Six leads run down to a traction motor that steers with its wheel, and they make one free turn about the steering axis so that they only bend. The upper end of that turn must be held still. The leads form a 22 mm bundle that runs across the truck, 85 mm behind the steering axis and 55 mm below the underside of a 5 mm steel shelf. A standard rubber-lined clip holds it. The clip's flat back is 98.8 mm behind the axis, and its M6 screw is 75.5 mm below the shelf. Below, the moving leads need the space from 130 mm under the shelf downwards. Allow for a tug of 100 N on the bundle, indoors. One goes into each truck, 400 a year.

A flat tongue welded under the shelf holds the clip at the right height with one piece and no bend. Its front face lies 98.8 mm behind the axis, so the clip sits flat on it.

It is 50 mm wide at the weld, where the tug bends it most, and narrows to 28 mm at the foot. At the shelf, 100 N × 55 mm = 5.5 N m on a 50 × 5 section gives 26 MPa, far below S235's yield.

The M6 thread is cut straight into the 5 mm sheet. So the clip goes on with one screw from the front, with no nut to hold behind it. The foot ends 12 mm below the screw, well above the moving leads, and its corners are rounded so that they don't chafe the bundle.

It is laser-cut, tapped, welded and coated with the chassis.

The model, in build123d:

```python
"""Loom hanger. Welded under the shelf, for the clip that stands still.

Drawn lying flat: x runs across the truck from the steering axis, and y is the height above the floor, with the shelf's underside at y = 700.
The face at z = 5 is the front one, which the clip sits on.
"""

from build123d import *

SHEET = 5
SHELF_Z = 705
LOOM_TOP = 645
CLIP_REACH = 20.5


def both_sides(half):
    return [*half, *((-p[0], *p[1:]) for p in reversed(half))]


def outline(points, radius=0, mode=Mode.ADD):
    """A polygon; a corner's third number, or else radius, rounds it."""
    with BuildSketch() as face:
        Polygon(*[p[:2] for p in points], align=None)
        for p in points:
            if r := (p[2] if len(p) > 2 else radius):
                fillet(face.vertices().sort_by_distance((p[0], p[1], 0))[0], r)
    return add(face.sketch if face.face().normal_at().Z > 0 else -face.face(), mode=mode)


def holes(points, d):
    with Locations(*points):
        Circle(d / 2, mode=Mode.SUBTRACT)


screw = LOOM_TOP - CLIP_REACH
with BuildPart() as hanger:
    with BuildSketch():
        outline(both_sides([(14, screw - 12, 6), (25, SHELF_Z - SHEET)]))
        holes([(0, screw)], 6)
    extrude(amount=SHEET)

result = hanger.part
```
